The deck divides a servo's motor room from its gears and locates both. Datum: body centre, lower seam; x towards the motor.

- Body 40.16 × 20.16 mm. The cases below (z = 0) and above (z = 2.3) are 38.16 × 18.16 mm inside; four 2 mm screws at (±17.7, ±7.7). The upper case holds the gears' upper bearings.
- Motor at x = 9.62, face at z = −1.6: 5 mm boss, M1.6 holes at y = ±6, 1.6 mm vent 5 mm further out. Its pinion reaches z = 2.8.
- Pin socket, 4 × 1.8 mm, at x = 0.92, top at z = 1.1. A 14.8 mm wheel drops in just above it and meshes with the motor pinion.
- Second gear at x = 9.92: 1.48 mm journal below z = 6.85, inside a bell of 8.8 mm bore.
- Output bearing, 6 mm bore, 3.5 mm wide, from z = 3.4 at x = −10.08; 330 N sideways. A 3 mm sensor shaft passes through it.
- Sensor plate at z = −4, with a 5 mm collar 2.4 mm high above it; 1.7 mm tapping screws at y = ±6.9.
- Circuit board at z = −19.9, 1.7 mm tapping screws at (−1.8, ±5.5).
- 20,000 yearly.

So many seats at different heights in one piece call for a moulding, and the bearing load calls for glass-filled nylon.

The floor is 2.1 mm thick. The bearing sits on a hollow post of 5.98 mm, on a 6.7 mm shoulder. At the floor, 330 N × 4.65 mm gives about 56 MPa, before counting the wider foot and the cross rib.

The second gear's axis falls over the motor pinion, so an 8 mm tower bridges the pinion and carries a ribbed 3.6 mm post with a 1.5 mm bore. The tower is cut open towards the first wheel, which can then drop straight in and reach the pinion. The bore is reamed after moulding.

A 5.04 mm hole centres the motor, and a peg in its vent sets the angle. Six upper lips have 0.02 mm of play a side, because they align the cover's bearings with these seats. Legs reach down to the board.

The part in CadQuery (millimetres):

```python
"""Gear deck. Its origin is on the lower seam; the heights named ..._Z are measured from 24 mm below that seam."""

from math import radians, tan
import cadquery as cq

LENGTH, WIDTH, CORNER_R = 40.16, 20.16, 1.3
WALL = 1.0
DRAFT, INNER_DRAFT = 1.0, 0.5
DECK_Z = 24.0
COVER_Z = 26.3
LIP_PLAY, LIP_T, LIP_H = 0.1, 0.85, 0.8  # locating lips at the seams
LIP_X, LIP_Y = LENGTH / 2 - WALL - LIP_PLAY, WIDTH / 2 - WALL - LIP_PLAY
REGISTER_PLAY, REGISTER_LEAD_IN = 0.02, 0.25  # the deck's upper lips set the cover's bearing and bushes in line with its own
END_LIP = (4.1, 5.3)  # the deck's end lips run across the middle, to the second figure either side
SCREW_X, SCREW_Y = 17.7, 7.7
SCREW_CLEAR = 2.3
CORNER_BOSS_R = 2.1
SCREWS = [(i * SCREW_X, j * SCREW_Y) for i in (-1, 1) for j in (-1, 1)]
MOTOR_PINION, FIRST_WHEEL = (0.3, 10, 0.35), (0.3, 48, -0.35)
FIRST_PINION, SECOND_WHEEL = (0.3, 12, 0.4), (0.3, 48, -0.4)
THIRD_PINION, OUTPUT_WHEEL = (0.4, 12, 0.5), (0.4, 43, -0.5)  # each gear: module, teeth, profile shift


def centres(pinion, wheel):
    return pinion[0] * (pinion[1] + wheel[1]) / 2


def tip_d(gear):
    return round(gear[0] * (gear[1] + 2 + 2 * gear[2]), 2)


OUTPUT_X = 10 - LENGTH / 2
CENTRE_X = OUTPUT_X + centres(THIRD_PINION, OUTPUT_WHEEL)
OUTER_X = CENTRE_X + centres(FIRST_PINION, SECOND_WHEEL)
MOTOR_X = CENTRE_X + centres(MOTOR_PINION, FIRST_WHEEL)
BREAK = 0.15
BUSH_D = 4.0
BUSH_L = 1.8
BUSH_BOSS_D = 6.4
BUSH_PROUD = 0.2
BUSH_GRIP = 0.04
PIN_SOCKET_Z = 23.3
END_FLOAT, GEAR_GAP = 0.15, 0.45  # the whole float on each axis, and the room between gears that overlap in plan
THRUST_H = 0.2
FIRST_FACE = 1.1
SECOND_FACE = 1.3
OUTPUT_FACE = 3.9
FIRST_Z = PIN_SOCKET_Z + BUSH_L + END_FLOAT / 3
SECOND_Z = FIRST_Z + FIRST_FACE + GEAR_GAP
THIRD_Z = SECOND_Z + SECOND_FACE + GEAR_GAP
THIRD_WHEEL_Z = THIRD_Z + OUTPUT_FACE + GEAR_GAP + 0.1  # the output has end play of its own
BELL_WEB = 1.4
SECOND_PINION_Z = THIRD_WHEEL_Z - GEAR_GAP - BELL_WEB
SHAFT_FOOT_L = 2.0
TOWER_BORE = 1.5
LOWER_BEARING = (6, 13, 3.5, 11.2)
POST_D = LOWER_BEARING[0] - 0.02
OUTPUT_Z = 27.4
POST_TOP_Z = OUTPUT_Z + LOWER_BEARING[2]
DECK_UNDER_Z, DECK_FLOOR_Z = 22.4, 24.5
FIRST_ROOM_D = tip_d(FIRST_WHEEL) + 0.4  # open to the top, so that the first gear drops straight onto its pin
POST_FOOT_D, POST_SHOULDER_D, POST_BORE, POST_RIB_T = 8.6, 6.7, 3.3, 1.6
TOWER_D, BRIDGE_Z, BRIDGE_T, TOWER_POST_D, TOWER_RIB_T, TOWER_RIB_R = 8.0, 27.2, 1.2, 3.6, 0.9, 3.3
TOWER_TOP_Z, TOWER_BORE_DEPTH = SECOND_PINION_Z - THRUST_H - END_FLOAT / 2, SHAFT_FOOT_L + 0.4
LEGS, LEG_D = [(-1.8, -5.5), (-1.8, 5.5)], 3.7  # the board is screwed to them
SIDE_LIP = (5.0, 15.0)
MOTOR_BOSS_D = 5
MOTOR_SCREW_Y = 6
MOTOR_SCREW_CLEAR = 1.8
VENT_X = 5
VENT_PEG_D = 1.5
VENT_PEG_H = 0.8
STEP_R = 1.05
POT_Z = 20.0
POT_COLLAR_D = 5
POT_SCREW_Y, POT_BOSS_D, POT_SEAT_D, POT_SEAT_H = 6.9, 3.6, 7.2, 1.6
POT_SCREW_L = 4
POT_SCREW_PILOT = 1.35
BOARD_Z = 3.3
BOARD_T = 0.8


def rounded(length, width, r):
    return cq.Sketch().rect(length, width).vertices().fillet(r)


def peg(x, y, d, z0, z1, draft=0):
    """A round boss or hole of diameter d at z0, narrowing towards z1."""
    height = abs(z1 - z0)
    foot, way = cq.Vector(x, y, z0), cq.Vector(0, 0, 1 if z1 > z0 else -1)
    if draft:
        return cq.Solid.makeCone(d / 2, d / 2 - height * tan(radians(draft)), height, foot, way)
    return cq.Solid.makeCylinder(d / 2, height, foot, way)


def lead_in(x, y, d, z, way, size=0.2):
    """The chamfer of the mouth, at z, of a hole that runs up (way = 1) or down (-1)."""
    return cq.Solid.makeCone(d / 2 + size, d / 2 - size, 2 * size, cq.Vector(x, y, z), cq.Vector(0, 0, way))


def case_room(inset, block_r, z0, z1, r=0):
    """The room inside the case's walls, less a block at each corner, which meets the walls with radius r."""
    reach = 3
    plane = cq.Workplane("XY", origin=(0, 0, z0))
    blocks = (
        plane.rarray(2 * SCREW_X + reach - block_r, 2 * SCREW_Y + reach - block_r, 2, 2)
        .rect(block_r + reach, block_r + reach)
        .extrude(z1 - z0)
    )
    room = (
        cq.Workplane("XY", origin=(0, 0, z0))
        .rect(LENGTH - 2 * inset, WIDTH - 2 * inset)
        .extrude(z1 - z0)
        .cut(blocks)
    )
    room = (
        room.edges("|Z")
        .filter(lambda e: abs(e.Center().x) < SCREW_X and abs(e.Center().y) < SCREW_Y)
        .fillet(block_r - 0.1)
    )
    if r:
        room = (
            room.edges("|Z")
            .filter(lambda e: min(LENGTH / 2 - abs(e.Center().x), WIDTH / 2 - abs(e.Center().y)) < inset + 0.01)
            .fillet(r)
        )
    return room


def lips(side_spans, end_span, z, height, draft, play=LIP_PLAY):
    """Lips that enter the next piece of the case: along the sides over these spans of x, at the ends over these of y."""
    thick = LIP_T + LIP_PLAY - play
    across, along = LIP_Y - LIP_T + thick / 2, LIP_X - LIP_T + thick / 2
    outline = cq.Workplane("XY", origin=(0, 0, z))
    for a, b in side_spans:
        outline = outline.pushPoints([((a + b) / 2, -across), ((a + b) / 2, across)]).rect(b - a, thick)
    for a, b in end_span:
        outline = outline.pushPoints([(-along, (a + b) / 2), (along, (a + b) / 2)]).rect(thick, b - a)
    return outline.extrude(height, taper=draft)


under, floor, seam, bridge, post, pot = (z - DECK_Z for z in (DECK_UNDER_Z, DECK_FLOOR_Z, COVER_Z, BRIDGE_Z, OUTPUT_Z, POT_Z))
tower, socket, post_top, leg_end = (z - DECK_Z for z in (TOWER_TOP_Z, PIN_SOCKET_Z, POST_TOP_Z, BOARD_Z + BOARD_T))

# band, spigot into the middle case, and lips into the cover
deck = (
    cq.Workplane("XY")
    .placeSketch(rounded(LENGTH, WIDTH, CORNER_R))
    .extrude(seam, taper=INNER_DRAFT)
    .faces(">Z").edges().chamfer(BREAK)
    .union(case_room(WALL + LIP_PLAY, CORNER_BOSS_R + 0.2, 0, under, STEP_R))
    .faces("<Z").edges().chamfer(0.3)
    .cut(case_room(WALL + LIP_PLAY + LIP_T, CORNER_BOSS_R, seam, floor))
    .union(lips([(-SIDE_LIP[1], -SIDE_LIP[0]), SIDE_LIP], [(-END_LIP[1], END_LIP[1])], seam, LIP_H, 5, REGISTER_PLAY))
)
deck = (
    deck.faces(">Z").edges()
    .filter(lambda e: min(LIP_X - abs(e.Center().x), LIP_Y - abs(e.Center().y)) < LIP_PLAY)
    .chamfer(REGISTER_LEAD_IN)
)
for x, y in SCREWS:
    deck = deck.cut(peg(x, y, SCREW_CLEAR, 0, seam))

# foot of the bearing post and tower of the second gear, both clear of the first wheel
post_rib = (
    cq.Workplane("XY", origin=(OUTPUT_X, 0, floor))
    .placeSketch(rounded(POST_RIB_T, 2 * LIP_Y - LIP_T, 0.2))
    .extrude(post - 0.5 - floor)
)
deck = (
    deck.union(peg(OUTPUT_X, 0, POST_FOOT_D, floor, post - 0.3, DRAFT))
    .union(post_rib)
    .union(peg(OUTER_X, 0, TOWER_D, floor, bridge + BRIDGE_T, DRAFT))
    .union(peg(OUTER_X, 0, TOWER_POST_D, bridge + BRIDGE_T, tower))
)
tower_rib = cq.Workplane("XY").box(
    TOWER_RIB_R, TOWER_RIB_T, tower - 0.4 - bridge - BRIDGE_T, centered=(False, True, False)
)
for angle in (-75, 0, 75):
    deck = deck.union(tower_rib.rotate((0, 0, 0), (0, 0, 1), angle).translate((OUTER_X, 0, bridge + BRIDGE_T)))
first_room = cq.Solid.makeCone(FIRST_ROOM_D / 2, FIRST_ROOM_D / 2 + 0.05, tower - floor, cq.Vector(CENTRE_X, 0, floor))
deck = (
    deck.cut(first_room)
    .cut(peg(OUTER_X, 0, TOWER_BORE, tower, tower - TOWER_BORE_DEPTH))
    .cut(lead_in(OUTER_X, 0, TOWER_BORE, tower, -1, BREAK))
    .union(peg(OUTPUT_X, 0, POST_SHOULDER_D, floor, post))
    .union(peg(OUTPUT_X, 0, POST_D, post, post_top))
    .faces(">Z").edges().chamfer(0.3)
)

# the motor's pilot, screw holes and peg
deck = (
    deck.cut(peg(MOTOR_X, 0, MOTOR_BOSS_D + 0.04, under, floor))
    .cut(peg(MOTOR_X, 0, MOTOR_BOSS_D + 0.04, floor, bridge, DRAFT))
    .cut(lead_in(MOTOR_X, 0, MOTOR_BOSS_D + 0.04, under, 1, 0.3))
)
for y in (-MOTOR_SCREW_Y, MOTOR_SCREW_Y):
    deck = deck.cut(peg(MOTOR_X, y, MOTOR_SCREW_CLEAR, under, floor))
deck = (
    deck.union(peg(MOTOR_X + VENT_X, 0, VENT_PEG_D, under, under - VENT_PEG_H, DRAFT))
    .faces("<Z").edges().chamfer(0.3)
)

# seat of the centre pin's socket
deck = (
    deck.union(peg(CENTRE_X, 0, BUSH_BOSS_D, floor, socket + BUSH_L - BUSH_PROUD, DRAFT))
    .cut(peg(CENTRE_X, 0, BUSH_D - BUSH_GRIP, socket, socket + BUSH_L))
    .cut(lead_in(CENTRE_X, 0, BUSH_D - BUSH_GRIP, socket + BUSH_L - BUSH_PROUD, -1))
)

# legs for the board
for x, y in LEGS:
    deck = (
        deck.union(peg(x, y, LEG_D, under, leg_end, INNER_DRAFT))
        .cut(peg(x, y, POT_SCREW_PILOT, leg_end, leg_end + POT_SCREW_L))
        .cut(lead_in(x, y, POT_SCREW_PILOT, leg_end, 1))
    )

# seat and screw bosses of the potentiometer
deck = (
    deck.union(peg(OUTPUT_X, 0, POT_SEAT_D, under, under - POT_SEAT_H, DRAFT))
    .cut(peg(OUTPUT_X, 0, POT_COLLAR_D + 0.05, under - POT_SEAT_H, under + 0.5))
    .cut(lead_in(OUTPUT_X, 0, POT_COLLAR_D + 0.05, under - POT_SEAT_H, 1))
    .cut(peg(OUTPUT_X, 0, POST_BORE + 0.15, under, post_top, INNER_DRAFT))
)
for y in (-POT_SCREW_Y, POT_SCREW_Y):
    deck = (
        deck.union(peg(OUTPUT_X, y, POT_BOSS_D, under, pot, DRAFT))
        .cut(peg(OUTPUT_X, y, POT_SCREW_PILOT, pot, pot + POT_SCREW_L))
    )

result = deck
```
